A small robot must feel what it runs into, at both ends. Datum: the robot's middle on the floor, x forward, z up.

- Hull: the nose is flat at x = 129.5, 60 mm wide, with 45° corners behind it. It has a gap from z = 27.5 to 30.5 to reach through.
- Guides: two 6 mm posts at x = 116, y = ±22, with tops at z = 30.4 under 9 mm washers. Rails at the posts, with tops at z = 28, carry what slides.
- Return spring: 4.8 mm inside, on y = 0 and z = 29, pushing forward from x = 92. It is 16 mm long at rest and gives 3.2 N.
- Sensing: light beams at x = 101.5, z = 32.5, in 5 mm slots at y = ±22. They must be cut after 0.8 mm of a 2.5 mm stroke.

Hits come from straight ahead or off to one side, with 2 kg at 0.3 m/s. Cover at least y = ±75, keep above z = 12 and behind x = 155. Make it for 4,000 a year.

Off-centre hits decide the layout. A single tongue, 2 mm thick, passes through the hull's gap with 0.5 mm above and below. It has two slots, 8.55 × 6.4 mm, for the posts. A central hit slides it 2.5 mm; a side hit rocks it about the far post.

A flag, 1.8 mm thick, stands behind each slot with its edge 0.8 mm short of the beam. A flat peg on the tongue's rear edge centres the spring.

Outside, a curved band of 90 mm radius and 2.5 mm thickness reaches y = ±80.4. A rib behind it, level with the tongue, stiffens it and enters the same gap at the nose's corners. The band is 22.5 mm high at the sides and cut away to about 13 mm in the middle.

I mould it in tough PC-ABS. The mould parts at the tongue's underside, where the band is thickest, so both faces draft away from that line and no slide is needed.

CAD program (CadQuery, mm):

```python
"""Bumper. Its tongue slides on two posts, or rocks about one of them; its two flags cut the switches' beams."""

import math
import cadquery as cq

DRAFT, LEAST_DRAFT = 1, 0.6
COVE = 1  # radius in the inside corners of moulded walls
LARGE_BOSS = 6
BUMPER_X, BUMPER_Y, BUMPER_R, BUMPER_T, BUMPER_ARC = 140, 80.4, 90, 2.5, 64
BUMPER_Z = (16, 38.5)
BUMPER_NOTCH = (46, 57, 25.3)  # half width at its top and at its foot, height
BUMPER_RIB_W, BUMPER_RIB_ARC = 3.5, 48
TONGUE_Z, TONGUE_T, TONGUE_X, TONGUE_W = 28, 2, 108, 60
BUMPER_TRAVEL, SLIDE_PLAY = 2.5, 0.4
GUIDE_POSTS = [(116, -22), (116, 22)]
FLAG_T, FLAG_H, FLAG_ROOT, FLAG_TRIP = 1.8, 6.5, 2.5, 0.8  # a flag behind each post cuts a beam after 0.8 +-0.4 of the stroke, and runs on freely
SWITCH_X = 101.5


def lean(height, angle=DRAFT):
    """How far a drafted wall moves over a height."""
    return abs(height) * math.tan(math.radians(angle))


def polar(r, angle):
    return r * math.cos(math.radians(angle)), r * math.sin(math.radians(angle))


def top(z):
    return cq.Workplane("XY", origin=(0, 0, z))


def both_sides(points):
    """An outline from its half at +x."""
    return [*points, *[(-x, y) for x, y in reversed(points)]]


def outline(points):
    """A sketch of the closed polygon through the points."""
    return cq.Sketch().polygon([*points, points[0]])


def corner(x, y):
    return cq.selectors.NearestToPointSelector((x, y, 0))


def sector(plane, radii, arc):
    """Part of a ring about the plane's origin."""
    (r0, r1), (a0, a1) = radii, arc
    middle = (a0 + a1) / 2
    return (
        plane.moveTo(*polar(r0, a0))
        .lineTo(*polar(r1, a0))
        .threePointArc(polar(r1, middle), polar(r1, a1))
        .lineTo(*polar(r0, a1))
        .threePointArc(polar(r0, middle), polar(r0, a0))
        .close()
    )


centre, mid = BUMPER_X - BUMPER_R, TONGUE_Z
low, high = BUMPER_Z
inner = BUMPER_R - BUMPER_T

# thickest at the parting line
up, down = lean(high - mid), lean(mid - low)
profile = outline(
    [(inner + down, low), (BUMPER_R - down, low), (BUMPER_R, mid), (BUMPER_R - up, high), (inner + up, high), (inner, mid)]
).vertices(">Y").fillet(0.7)
band = cq.Workplane("XZ").placeSketch(profile).revolve(360, (0, 0, 0), (0, 1, 0))

# trims one end
upper_end, lower_end = (-lean(high - mid, 2), high + 0.1), (-lean(mid - low, 2), low - 0.1)
end = (
    outline(
        [(-6, high + 0.1), upper_end, (0, mid), lower_end, (-6, low - 0.1), (-6, low - 2), (8, low - 2), (8, high + 2), (-6, high + 2)]
    )
    .vertices(corner(*upper_end)).fillet(3)
    .reset()
    .vertices(corner(*lower_end)).fillet(1)
    .reset()
)
trim = cq.Workplane("YZ").placeSketch(end).extrude(BUMPER_R + 2).rotate((0, 0, 0), (0, 0, 1), BUMPER_ARC)
band = band.cut(trim).cut(trim.mirror("XZ")).solids(">X")

# breaks the outer edge of each end
band = band.intersect(
    cq.Workplane("YZ")
    .polyline(both_sides([(BUMPER_Y - lean(mid), 0), (BUMPER_Y, mid), (BUMPER_Y - lean(mid), 2 * mid)]))
    .close()
    .extrude(BUMPER_R + 2)
)

narrow, wide, height = BUMPER_NOTCH
notch = (
    outline(both_sides([(wide + 8, low - 2), (wide + 8, low - 0.1), (wide, low - 0.1), (narrow, height)]))
    .vertices(cq.selectors.BoxSelector((-wide - 1, 0, -1), (wide + 1, high, 1)))
    .fillet(7)
)
band = band.cut(cq.Workplane("YZ").placeSketch(notch).extrude(BUMPER_R + 2))

# above and below, where tongue and rib meet the band
run = 2 * COVE
foot, lower, upper, head = [(inner + lean(z - mid), z) for z in (mid - run, mid, mid + TONGUE_T, mid + TONGUE_T + run)]  # on the band's inner face
cove = (
    outline(
        [(inner - run, lower[1]), lower, foot, (inner + 1, foot[1]), (inner + 1, head[1]), head, upper, (inner - run, upper[1])]
    )
    .vertices(corner(*lower) + corner(*upper))
    .fillet(COVE)
)
coves = (
    cq.Workplane("XZ")
    .placeSketch(cove)
    .revolve(2 * BUMPER_RIB_ARC, (0, 0, 0), (0, 1, 0))
    .rotate((0, 0, 0), (0, 0, 1), -BUMPER_RIB_ARC)
)

rib = sector(
    top(TONGUE_Z).center(centre, 0), (inner - BUMPER_RIB_W, inner + 0.9), (-BUMPER_RIB_ARC, BUMPER_RIB_ARC)
).extrude(TONGUE_T)
tongue = (
    top(TONGUE_Z)
    .center(centre, 0)
    .circle(inner + 1)
    .extrude(TONGUE_T)
    .intersect(top(TONGUE_Z).center(TONGUE_X, 0).rect(BUMPER_R, TONGUE_W, centered=(False, True)).extrude(TONGUE_T))
    .union(rib)
    .edges("|Z")
    .filter(lambda e: abs(abs(e.Center().y) - TONGUE_W / 2) < 0.01 and e.Center().x < centre + inner - 7)
    .fillet(3)
    .union(top(TONGUE_Z).center(TONGUE_X, 0).slot2D(9, 4.1).extrude(TONGUE_T))  # peg for the spring
    .cut(
        top(TONGUE_Z)
        .pushPoints([(x + BUMPER_TRAVEL / 2, y) for x, y in GUIDE_POSTS])
        .slot2D(LARGE_BOSS + 0.05 + BUMPER_TRAVEL, LARGE_BOSS + SLIDE_PLAY)
        .extrude(TONGUE_T)
    )
)

flags = (
    top(TONGUE_Z)
    .pushPoints([(SWITCH_X + FLAG_TRIP, y) for _, y in GUIDE_POSTS])
    .rect(TONGUE_X + FLAG_ROOT - SWITCH_X - FLAG_TRIP, FLAG_T, centered=(False, True))
    .extrude(FLAG_H, taper=LEAST_DRAFT)
)

result = band.union(coves).translate((centre, 0, 0)).union(tongue).union(flags)
```
